We need a packing piece for each corner of a drone's frame, 2,000 a year. A cast bracket grips a box rail from above and below, and the casting's gap varies. What is left under the rail is 1 mm nominally, and anything from 0.3 to 1.5 mm in practice. At the two front corners the bracket is fitted upside down, and the gap is on top of the rail. The fitter measures it with a feeler gauge.

Take the corner bolt as datum. The rail is 35 mm wide with 3 mm corner radii, and ends 17.5 mm outside that bolt. A second M6 bolt sits 72 mm along the rail. The bracket's cheek reaches 81 mm along the rail, and its upright web stands against the rail's outer side.

A rotor arm loads the corner with 480 N m. Taken between the two bolts, that presses on your piece with up to 6.7 kN. It gets wet, with fertiliser in the water.

The gap differs from corner to corner, so the useful piece is a flat strip that can be stocked in several thicknesses. The drawn one is 1 mm, for the nominal gap. With the right strip in place, the bolts clamp the rail without bending the casting's cheek.

I cut it by laser from 5052-H32 aluminium. One outline then serves every thickness with no tool, and the metal matches an aluminium frame in the wet.

The strip is 29 mm wide, which is the rail's flat between its corner radii. It runs from 14.5 mm outside the corner bolt to 80 mm along the rail, so it stays inside both the rail's end and the cheek. Two 7 mm holes, 72 mm apart, pass the M6 bolts with room for scatter.

If only half the strip carries the 6.7 kN, the pressure is 6,700 / (47 x 29) = 5 MPa, which is little for aluminium.

CAD program (OpenSCAD, mm):

```openscad
// Corner shim. Under the rail, or on top of it at the front corners; x runs along it from the corner bolt.

$fn = 96;

RAIL_W = 35;
BOLT_STEP = 36;
CORNER_SHIM = 1;
eps = 0.01;

start = 3 - RAIL_W / 2;
bolts = [0, 2 * BOLT_STEP];

half = RAIL_W / 2 - 3;
corner_r = 2;
bolt_d = 7;

module strip() {
    linear_extrude(CORNER_SHIM)
        offset(r = corner_r)
            offset(delta = -corner_r)
                translate([start, -half])
                    square([2 * BOLT_STEP + 8 - start, 2 * half]);
}

difference() {
    strip();
    for (x = bolts)
        translate([x, 0, -eps])
            cylinder(d = bolt_d, h = CORNER_SHIM + 2 * eps);
}
```
